Between a heated aluminium block and the painted panel that carries it is a gap of 13 mm, and a screen is wanted in the middle to hold back radiated heat. The block's dull anodised face is 230 mm wide and 52 mm high and reaches 200 °C. From the face's lower left corner, the two M5 screws that hold the block pass at (10, 14) and (220, 14) mm, with 6 mm spacers on both sides of the screen; as the block heats, they shift sideways by up to 0.5 mm. A key must reach two M4 set screws at (75, 28.5) and (155, 28.5) mm from behind. Production is 30 a year.

A bright sheet that touches neither side works best here. From a dull face of 0.012 m² at 200 °C about 21 W would radiate to the panel. With a bright screen between, of emissivity around 0.2, it is about 3 W.

The sheet is 304, which stays bright at this heat, and 1 mm thick, which with two 6 mm spacers fills the 13 mm. Apart from the spacers' clamping it carries no load. It is laser-cut, 230 mm wide and 64 mm high, so it stands 6 mm above and below the block and catches heat that leaves at a slant.

The screws pass through slots 7 mm long and 5.5 mm wide, lying along the block, so that they can shift without buckling the sheet. Two 8 mm holes in line with the set screws let a key through, and the heaters can be changed with the screen in place.

The part in OpenSCAD (millimetres):

```openscad
// Rear reflector. A key reaches the heaters' set screws through it and the panel behind it.
// The origin lies 115 to the right of the block's lower left corner and 22 above it; x runs along the block, y upward.

$fn = 96;

SIDES = [-1, 1];
CLEAR_5 = 5.5;
CARRIER_UP = 6.5;
BLOCK_L = 230;
BLOCK_YS = [-22, 30];
BLOCK_MOUNTS = [for (x = [-105, 105]) [x, -8]];
BLOCK_SLOT = 7;  // the block's screws slide along it as the block grows with its heat
CARTRIDGE_X = 40;
SET_SCREWS = [for (side = SIDES) [side * CARTRIDGE_X, CARRIER_UP]];
SET_SCREW_HOLE = 8;
REFLECTOR_GAP = 6;
REFLECTOR_T = 1;
eps = 0.01;

// Holes right through, along z.
module pierce(d, places, reach = 100) {
    for (place = places)
        translate(place)
            cylinder(d = d, h = 2 * reach, center = true);
}

module slab(w, h, r, zs, centre = [0, 0]) {
    translate([centre[0], centre[1], zs[0]])
        linear_extrude(zs[1] - zs[0])
            offset(r = r)
                square([w - 2 * r, h - 2 * r], center = true);
}

module obround(length, width, zs, centre = [0, 0]) {
    translate([centre[0], centre[1], zs[0]])
        linear_extrude(zs[1] - zs[0])
            hull()
                for (side = SIDES)
                    translate([side * (length - width) / 2, 0])
                        circle(d = width);
}

difference() {
    slab(BLOCK_L, BLOCK_YS[1] - BLOCK_YS[0] + 2 * REFLECTOR_GAP, 3, [0, REFLECTOR_T],
         [0, (BLOCK_YS[0] + BLOCK_YS[1]) / 2]);
    for (mount = BLOCK_MOUNTS)
        obround(BLOCK_SLOT, CLEAR_5, [-eps, REFLECTOR_T + eps], mount);
    pierce(SET_SCREW_HOLE, SET_SCREWS);
}
```
